Needed: the link between a ring gear and the hub that it turns, 300 a year. It carries 30 N m at peak, in grease. Zero is the hub's top face; heights run upward.

- Hub: M4 threads on a 32 mm circle at 30° and every 60°; standing 4 mm dowels at 0 and 180°.
- Main bearing, 40 mm bore: its top is at 3 mm. The inner ring is 48 mm outside and must be clamped; the outer ring stands still.
- A 23 mm ball bearing is already on the axis when this part goes on.
- A carrier, 48 mm across with its underside at 5.5 mm, spins at 3,000 rpm.
- Ring gear: 65 mm outside, seat at 9.5 mm, M3 threads on a 59 mm circle at 30° and every 60°, 3 mm dowels at 60 and 240°.
- Housing: bore 61 mm from 3 to 6 mm, 66 mm above.

There are only 6.5 mm between the main bearing and the ring gear, and a spinning carrier dips into them, so the part is a shallow dish. It is turned and parted from 42CrMo4 bar, then drilled from both sides.

A 39.96 mm spigot centres it in the bearing, and a 47 mm face presses on the inner ring alone; further out the underside steps up 0.5 mm to stay off the standing ring. The 23.4 mm bore passes over the fitted ball bearing. The dish is 49.2 mm wide, 0.6 mm clear of the carrier all round and 0.5 mm below it.

The gear's screws come from below through a 3 mm rim. The waist is held to 53 mm so that their heads pass it by 0.2 mm. The floor is thinnest, 1.5 mm, near the dish's edge. There 30 N m shears it with about 6 MPa.

The part in CadQuery (millimetres):

```python
"""Output flange. The levels below put the hub's top face at 179; the solid's own origin lies at the spigot's foot, 0.2 mm above that face."""

import cadquery as cq

CLEAR = {3: 3.4, 4: 4.5, 5: 5.5}  # ISO 273 medium clearance holes
SINK = {3: 6.3, 4: 8.4}  # countersinks for ISO 7046 M3 and DIN 7991 M4
SUNK_HEAD = {3: 5.6, 4: 8.0}
PILOT_PLAY = 0.04  # comes off each spigot
PIN_PRESS = 0.03  # the reamer for a pressed pin is this much smaller
DOWEL_SLIP = 0.02
CLAMP_GAP = 0.2  # left beside a bearing ring, so that the screws clamp the ring itself
EDGE, LEAD_IN = 0.3, 0.5  # chamfers: of open edges, and of the spigot's foot, which leads it into the bearing

HOUSING_Z = 172
MAIN_BEARING = (40, 65, 10)  # crossed rollers RB4010
LOWER_BEARING = (17, 23, 4)
BEARING_TOP = HOUSING_Z + MAIN_BEARING[2]
HUB_TOP = 179
OUTPUT_FLOOR = 184
OUTPUT_FLANGE_Z = 185.5
OUTPUT_RING_Z = 188.5
OUTPUT_D = 65
CARRIER_D = 48
OUTPUT_PCD, GEAR_PCD = 32, 59
OUTPUT_Z, OUTPUT_SPIGOT_D, OUTPUT_BORE, OUTPUT_WAIST = HUB_TOP + CLAMP_GAP, MAIN_BEARING[0] - PILOT_PLAY, LOWER_BEARING[1] + 0.4, 53

spigot_r, waist_r, outer_r = OUTPUT_SPIGOT_D / 2, OUTPUT_WAIST / 2, OUTPUT_D / 2
bore_r, recess_r = OUTPUT_BORE / 2, (CARRIER_D + 1.2) / 2

# The turned body: up the outside, then down the inside, with the chamfers drawn
part = (
    cq.Workplane("XZ")
    .polyline([
        (spigot_r - LEAD_IN, OUTPUT_Z),
        (spigot_r, OUTPUT_Z + LEAD_IN),
        (spigot_r, BEARING_TOP),
        (47 / 2, BEARING_TOP),
        (47 / 2, BEARING_TOP + 0.5),
        (waist_r - EDGE, BEARING_TOP + 0.5),
        (waist_r, BEARING_TOP + 0.5 + EDGE),
        (waist_r, OUTPUT_FLANGE_Z),
        (outer_r, OUTPUT_FLANGE_Z),
        (outer_r, OUTPUT_RING_Z - EDGE),
        (outer_r - EDGE, OUTPUT_RING_Z),
        (recess_r + EDGE, OUTPUT_RING_Z),
        (recess_r, OUTPUT_RING_Z - EDGE),
        (recess_r, OUTPUT_FLOOR),
        (bore_r, OUTPUT_FLOOR),
        (bore_r, OUTPUT_Z + EDGE),
        (bore_r + EDGE, OUTPUT_Z),
    ])
    .close()
    .revolve(360, (0, 0, 0), (0, 1, 0))
)

floor = cq.Workplane("XY", origin=(0, 0, OUTPUT_FLOOR))
ring_top = cq.Workplane("XY", origin=(0, 0, OUTPUT_RING_Z))
flange_underside = cq.Workplane(cq.Plane(origin=(0, 0, OUTPUT_FLANGE_Z), xDir=(1, 0, 0), normal=(0, 0, -1)))

# hub screw holes
part = part.copyWorkplane(floor).polarArray(OUTPUT_PCD / 2, 30, 360, 6).cskHole(CLEAR[4], SINK[4], 90)
# hub dowel holes
part = part.copyWorkplane(floor).polarArray(OUTPUT_PCD / 2, 0, 360, 2).hole(4 + DOWEL_SLIP)
# gear screw holes
part = part.copyWorkplane(flange_underside).polarArray(GEAR_PCD / 2, 30, 360, 6).cskHole(CLEAR[3], SUNK_HEAD[3], 90)
# gear dowel holes
part = part.copyWorkplane(ring_top).polarArray(GEAR_PCD / 2, 60, 360, 2).hole(3 - PIN_PRESS)

result = part.translate((0, 0, -OUTPUT_Z))
```
